An aileron is moved by a pushrod under the wing, and needs an arm for it to push on. There are two in each aircraft, so 80 a year.

Take the hinge axis as datum. The rod's ball is bolted on with an M2 screw, 19.5 straight below the axis, and its centre stands 3 off the arm's face. The aileron is hollow nylon with a solid block inside at this place. The block has a slot open to below, 1.7 wide, from 3.4 to 16.6 behind the axis, and closed 1.5 above it. The aileron's lower skin is 4.9 below the axis at the slot's front end and 3.5 at its rear.

The servo can push or pull with 16 N. The aileron swings 20 degrees up and 12 down. The arm works in the open air and is never taken off.

A flat plate on edge is stiff in the direction in which the rod pushes, so the horn is cut from 1.5 mm sheet and needs no bend. It fits the 1.7 slot with 0.1 of glue on each side.

The tab is 13 long and goes 5 to 6.4 into the aileron, up to the slot's closed end, which sets the height of the hole. From 5.2 below the axis, just outside the skin, the plate narrows to a 3 mm radius round the 2.1 hole. That leaves almost 2 mm of metal beside the screw.

There, 16 N on a lever of 14.3 gives 229 N mm, or about 5 MPa on a section of 1.5 x 13. The ball's offset also twists the plate by 16 x 3.75 = 60 N mm, about 16 MPa where it is 6 wide, so strength is no issue. Aluminium 5052-H32 is chosen because it is light and stands weather without a coating. Laser cutting makes outline and hole in one pass, and tumbling takes off the burr.

The model, in CadQuery:

```python
"""Aileron horn."""

import math
import cadquery as cq

WING = dict(x=433, sweep=0.354, chord=229, taper=0.21, thick=0.11, z=-22)
TRAILING_EDGE = 0.9  # blunt
AILERON = dict(plan=WING, x=652, y=240, sweep=11, length=268, gap=1.2)
SERVO_TOP = 15
PUSHROD_HOLE = 2.1
LEVER_TIP = 3
AILERON_SERVO = (-44, 30)
HORN_ARM, HORN_T, HORN_TAB, HORN_TOP = 19.5, 1.5, (3.5, 16.5), 1.5


def spot(location, x=0.0, y=0.0, z=0.0):
    return (location * cq.Location((x, y, z))).toTuple()[0]


def hinge(flap):
    """On a hinge line: x aft and square to it, y outboard along it."""
    return cq.Location((flap["x"], flap["y"], flap["plan"]["z"]), (0, 0, 1), -flap["sweep"])


def half_thick(s, chord, thick, edge=TRAILING_EDGE):
    """Half the thickness of a symmetric NACA four-digit section at the share s of its chord."""
    return 5 * thick * chord * (0.2969 * math.sqrt(s) - 0.126 * s - 0.3516 * s**2 + 0.2843 * s**3 - 0.1036 * s**4) + edge / 2 * s


def station(plan, y):
    """Leading edge, chord and thickness of a lifting surface at y."""
    return plan["x"] + plan["sweep"] * y, plan["chord"] - plan["taper"] * y, plan["thick"]


def depth(plan, x, y):
    """Half the thickness of a lifting surface at x, y."""
    lead, chord, thick = station(plan, y)
    return half_thick(min((x - lead) / chord, 1), chord, thick)


def flap_depth(flap, u, v):
    """Half the thickness of the section, u behind a hinge line and v along it."""
    x, y, _ = spot(hinge(flap), u, v)
    return depth(flap["plan"], x, y)


def tip(angle):
    """Point on the rounded tip of the lever, around the pushrod hole."""
    a = math.radians(angle)
    return LEVER_TIP * math.cos(a), -HORN_ARM + LEVER_TIP * math.sin(a)


HORN_V = AILERON_SERVO[1] + SERVO_TOP - HORN_T / 2

root = -flap_depth(AILERON, 0, HORN_V)
result = (
    cq.Workplane("XZ")
    .moveTo(*tip(155))
    .threePointArc(tip(235), tip(315))
    .lineTo(HORN_TAB[1], root)
    .lineTo(HORN_TAB[1], HORN_TOP)
    .lineTo(HORN_TAB[0], HORN_TOP)
    .lineTo(HORN_TAB[0], root)
    .close()
    .moveTo(0, -HORN_ARM)
    .circle(PUSHROD_HOLE / 2)
    .extrude(HORN_T / 2, both=True)
)
```
